A glass column that is shaken to pack its filling must be kept from swaying, and this part holds two soft damping pads against it. The glass is 12 mm in diameter and vertical. Measured from its axis, a flat steel wall lies 11 mm behind, side walls stand 39 mm to the left and right, and the front must stay open because the column is pulled out forward by hand. The pads are 12.7 mm square and 6.35 mm thick, self-adhesive, and press on the glass from left and right; they work best squeezed by 15 to 20%. The glass moves mainly front to back, and the pads pass on up to 15 N that way. With two columns in each tester, 400 are needed a year.

The pad squeeze sets the width. With 22.5 mm between the inner faces, each pad has (22.5 − 12) / 2 = 5.25 mm, which is a squeeze of 17%.

A U of 1.5 mm DC01 steel does this with two bends. Its back lies flat on the wall 11 mm behind the axis, where it can be spot welded. Its arms reach 8 mm in front of the axis, so a 12.7 mm pad centred on the glass is backed over its whole face and still clears the inside bend radius.

The arms run along the shaking direction. The pads are therefore loaded in shear, and the steel in its stiff direction. The part is 16 mm high, which leaves about 1.6 mm above and below each pad. The front corners are rounded to 2 mm, because hands and glass pass there.

CAD program (OpenSCAD, mm):

```openscad
// Damper fork. Spot welded on the wall behind the column; it presses two pads on the glass,
// which leaves forward between them. The origin lies on the column's axis

$fn = 96;

BASE_SHEET = 1.5;
X_BACKING = -15;
PLATE_CORNER = 2;
COLUMN_X = -26;
GUIDE_BACK = X_BACKING - COLUMN_X;
DAMPER_H = 16;
DAMPER_GAP = 22.5;

eps = 0.01;

y = DAMPER_GAP / 2 + BASE_SHEET;
nose = -DAMPER_H / 2;

// Rectangle from x0 to x1, centred on y = 0, with its two corners at x1 rounded.
module round_backed(x0, x1, half_width, r) {
    hull() {
        translate([x0, -half_width])
            square([r, 2 * half_width]);
        for (side = [-1, 1])
            translate([x1 - r, side * (half_width - r)])
                circle(r);
    }
}

// Section of bent sheet, open towards the nose.
module folded(t) {
    difference() {
        round_backed(nose, GUIDE_BACK, y, 2 * t);
        round_backed(nose - eps, GUIDE_BACK - t, y - t, t);
    }
}

// Side view of the arms, with rounded corners at the nose.
module side_outline() {
    rotate(180)
        round_backed(-GUIDE_BACK - 1, -nose, DAMPER_H / 2, PLATE_CORNER);
}

intersection() {
    linear_extrude(DAMPER_H + 2 * eps, center = true)
        folded(BASE_SHEET);
    rotate([90, 0, 0])
        linear_extrude(2 * y + 2, center = true)
            side_outline();
}
```
